- Gives lift high up on one side of a small underwater vehicle, and is moved by hand along its tube to level the vehicle.
- Slides on a horizontal tube of 20 mm outside diameter. The free length between two fittings is 146 mm.
- A cable tie at each end fixes its place. The tie's head takes 6.2 mm of the tube's length and reaches 15 mm from the tube's axis.
- Total travel along the tube: at least 30 mm.
- Net lift in fresh water: at least 2.3 N.
- A propeller sweeps to within 52 mm of the tube's axis on the inboard side; stay 10 mm clear of it.
- Chlorinated and sea water, to 3 m, with knocks against pool walls.
- 32 needed each year.

The tube leaves 146 - 2 x 6.2 = 133.6 mm between the ties. A length of 100 mm therefore gives 33.6 mm of travel.

I use rigid closed-cell foam of 150 kg/m3, which needs no skin to stay dry. It is turned from rod, one half from each end, because 32 a year pay for no mould.

The body is a barrel, 75 mm across the middle and drawn in toward 48 at the ends. It displaces 0.315 litres, so it lifts 0.315 x 850 = 268 g, or 2.6 N. Its 37.5 mm radius leaves about 15 mm to the propeller.

The end edges are rounded by 9 mm, so there is no sharp foam corner to chip. The flat that remains is about 37 mm across, enough for the tie's head to bear on fully. The 20.5 mm bore slides freely and has a small lead-in at each end. A shallow lengthwise groove and a round mark are milled into the surface.

CAD program (CadQuery, mm):

```python
"""Float."""

import math

import cadquery as cq

PIPE_D = 20
LEAD_IN = 0.6
FLOAT_L = 100
FLOAT_D = 75
FLOAT_END_D = 48
FLOAT_EDGE = 9
FLOAT_BORE = PIPE_D + 0.5  # slides freely, 22 forward and 12 aft, for pitch trim; a releasable tie at each end keeps it where it is set
SEAM_W, SEAM_DEPTH, MARK_D, MARK_DEPTH = 0.8, 0.4, 11, 0.7

r, half = FLOAT_BORE / 2, FLOAT_L / 2


def float_outline(inset=0):
    """Half of the lengthwise section, without the bore, drawn in by inset."""
    bulge = (FLOAT_D - FLOAT_END_D) / 2
    side_r = (half**2 + bulge**2) / (2 * bulge)
    end_z = half - inset
    end_r = FLOAT_D / 2 - side_r + math.sqrt((side_r - inset) ** 2 - end_z**2)
    return (
        cq.Sketch()
        .segment((0, -end_z), (end_r, -end_z))
        .arc((end_r, -end_z), (FLOAT_D / 2 - inset, 0), (end_r, end_z))
        .segment((end_r, end_z), (0, end_z))
        .close()
        .assemble()
        .vertices(">X")
        .fillet(FLOAT_EDGE - inset)
    )


body = cq.Workplane("XZ").placeSketch(float_outline()).revolve(360, (0, 0, 0), (0, 1, 0))

bore = (
    cq.Workplane("XZ")
    .polyline([(0, -half), (r + LEAD_IN, -half), (r, LEAD_IN - half), (r, half - LEAD_IN), (r + LEAD_IN, half), (0, half)])
    .close()
    .revolve(360, (0, 0, 0), (0, 1, 0))
)

core = (
    cq.Workplane("XZ")
    .placeSketch(float_outline(SEAM_DEPTH))
    .extrude(SEAM_W / 2, both=True)
    .mirror("YZ", union=True)
)
seam = cq.Workplane("XY").box(2 * FLOAT_D, SEAM_W, 2 * FLOAT_L).cut(core)

mark = (
    cq.Workplane("XZ", origin=(0, FLOAT_D / 2 - MARK_DEPTH, 0))
    .circle(MARK_D / 2)
    .extrude(-2 * MARK_DEPTH)
)

result = body.cut(bore).cut(seam).cut(mark)
```
